Cover for the ranging electronics on top of a tilting telescope. Heights count from the telescope's deck, lengths from the middle.
- Deck: 125 x 71, with four M2 threads at 59 along and 32 across.
- A foam gasket, 1.5 thick and 122.8 x 68.8 outside with its corners cut by 7, must be squeezed to 1.0.
- Electronics below: 108 x 61, 24 high.
- The front end holds a glass window, 43.4 x 15.4 x 1, upright and centred at height 14, with 40 x 12 clear.
- A coarse sight stands on top at height 42, held by two M2 screws from inside, 8 before and behind the middle. Its foot is glued down, and the screws pass through it into the sight's tube.
- The tilting axis lies 33 below the deck. Nothing on this cover may reach beyond 93 from it, and on both sides the uprights stand 38 from the middle.
- IP65, sun, -20 to +50 °C; 600 a year.

At 600 a year a thin box with a window and screw seats suits injection moulding. PC-ABS takes knocks in frost, but plain grades grow brittle in the sun, so it must be a UV-stabilised one. The box has a wall of 2.2.

The sight fixes the height at 42. A square top edge at the ends would sweep about 95 from the tilting axis. Rounded by 13, it sweeps 90 and stays inside the limit.

The foot is a flange of 125 x 71, 5 thick. Scallops in the box's corners bare it for the four screws, so a driver comes straight down. Its underside is recessed by 1.0, and the rim outside the recess stops on the deck, which sets the gasket's squeeze.

The ends lean 2.5 over the height and the flanks about 1, so the part leaves its mould. The window's seat is cut upright into the leaning end wall, which takes the mould's only slide. Under the sight, 1.9 of wall remains for the screw heads. The glue seals the foot to the roof but not the screw holes: rain can creep in between foot and tube, and down along the screws. As drawn, that misses IP65, so both screws must be put in with neutral-cure silicone under their heads.

CAD program (build123d, mm):

```python
"""Upper cap."""

import math
from functools import cache
from build123d import *

GASKET_SEAT = 1
SCOPE_X = 62.5
SCOPE_Y = 35.5
CAP_H = 42
CAP_LIP = 5
CAP_WALL = 2.2
CAP_SPOTS = [(x, y) for x in (-59, 59) for y in (-32, 32)]
SIGHT_SPOTS = [(-8, 0), (8, 0)]
ADD, CUT, KEEP = Mode.ADD, Mode.SUBTRACT, Mode.INTERSECT


def polygon(*corners):
    """A sketch through corners (u, v); a third number rounds its corner, or chamfers it if negative."""
    with BuildSketch() as s:
        Polygon(*[c[:2] for c in corners], align=None)
        for u, v, size in (c for c in corners if len(c) > 2):
            corner = s.vertices().sort_by_distance((u, v, 0))[0]
            fillet(corner, size) if size > 0 else chamfer(corner, -size)
    return s.sketch


def mirrored(*half):
    return polygon(*half, *[(-c[0], *c[1:]) for c in reversed(half) if c[0]])


def panel(u0, u1, v0, v1, r=0):
    with BuildSketch() as s:
        with Locations(((u0 + u1) / 2, (v0 + v1) / 2)):
            RectangleRounded(u1 - u0, v1 - v0, r) if r else Rectangle(u1 - u0, v1 - v0)
    return s.sketch


def discs(d, spots=((0, 0),)):
    with BuildSketch() as s:
        with Locations(*spots):
            Circle(d / 2)
    return s.sketch


def prism(sketch, low, high, on=Plane.XY, mode=ADD):
    extrude(on.offset(low) * sketch, high - low, dir=on.z_dir, mode=mode)


def taper(*levels, on=Plane.XY, mode=ADD):
    """A straight loft through (sketch, height) pairs: walls with draft."""
    loft([on.offset(h) * sketch for sketch, h in levels], ruled=True, mode=mode)


def turn(*corners, on=Plane.XY, spots=((0, 0),), mode=ADD):
    """Revolves corners (diameter, height), with radius or chamfer as in polygon."""
    half = Plane.XZ * polygon(*[(d / 2, *rest) for d, *rest in corners])
    body = revolve(half, Axis.Z, mode=Mode.PRIVATE)
    add([on.location * Pos(*spot) * body for spot in spots], mode=mode)


def cone(spots, d0, h0, d1, h1, on=Plane.XY, mode=ADD):
    turn((0, h0), (d0, h0), (d1, h1), (0, h1), on=on, spots=spots, mode=mode)


CAP_X, SIGHT_SCREW_H = SCOPE_X - 2, CAP_H - 1.9
WINDOW_SEAT, CAP_WINDOW = -1.45, Plane((-SCOPE_X + 2, 0, 14), (0, -1, 0), (-1, 0, 0))


@cache
def cap_skin(inset=0):
    i = inset
    with BuildPart() as p:
        prism(mirrored((CAP_X - i, -1 if i else 0), (CAP_X - 2.5 - i, CAP_H - i, 13 - i)), -40, 40, Plane.XZ)
        prism(mirrored((SCOPE_Y - 1 - i, -2), (SCOPE_Y - 2 - i, CAP_H + 1)), -70, 70, Plane.YZ, KEEP)
        fillet([e for e in p.edges() if e.center().Z > 1 and abs(e.center().Y) > 20], 3 - i)
        for x, y in CAP_SPOTS:  # scallops for the screws
            taper(*[(Pos(x + math.copysign(7, x), y + math.copysign(7, y)) * panel(-w, w, -w, w, 3 + i), h) for w, h in ((10 + i, -2), (10.8 + i, CAP_H + 1))], mode=CUT)
    return p.part


def cap_gasket_outline(grow=0):
    """It passes inside the screws."""
    x, y = SCOPE_X - 1.1 + grow, SCOPE_Y - 1.1 + grow
    return mirrored((x, -y, -7), (x, y, -7))


def cap_window(grow=0):
    return panel(-20 - grow, 20 + grow, -6 - grow, 6 + grow, 3 + grow)


def make_lower_cap():
    with BuildPart() as p:
        taper((panel(-SCOPE_X, SCOPE_X, -SCOPE_Y, SCOPE_Y, 2.5), 0), (panel(-SCOPE_X + 0.1, SCOPE_X - 0.1, -SCOPE_Y + 0.1, SCOPE_Y - 0.1, 2.4), CAP_LIP))
        add(cap_skin())
        add(cap_skin(CAP_WALL), mode=CUT)
        prism(cap_gasket_outline(0.1), 0, GASKET_SEAT, mode=CUT)
        cone(CAP_SPOTS, 2.3, 0, 2.5, CAP_LIP, mode=CUT)
        prism(cap_window(), -5, 1, CAP_WINDOW, CUT)  # for camera and guide light
        prism(cap_window(2), WINDOW_SEAT, 1, CAP_WINDOW, CUT)
    return p.part


with BuildPart() as p:
    add(make_lower_cap())
    prism(discs(2.4, SIGHT_SPOTS), CAP_H - 3, CAP_H, mode=CUT)
    prism(discs(4.6, SIGHT_SPOTS), CAP_H - 3, SIGHT_SCREW_H, mode=CUT)

result = p.part
```
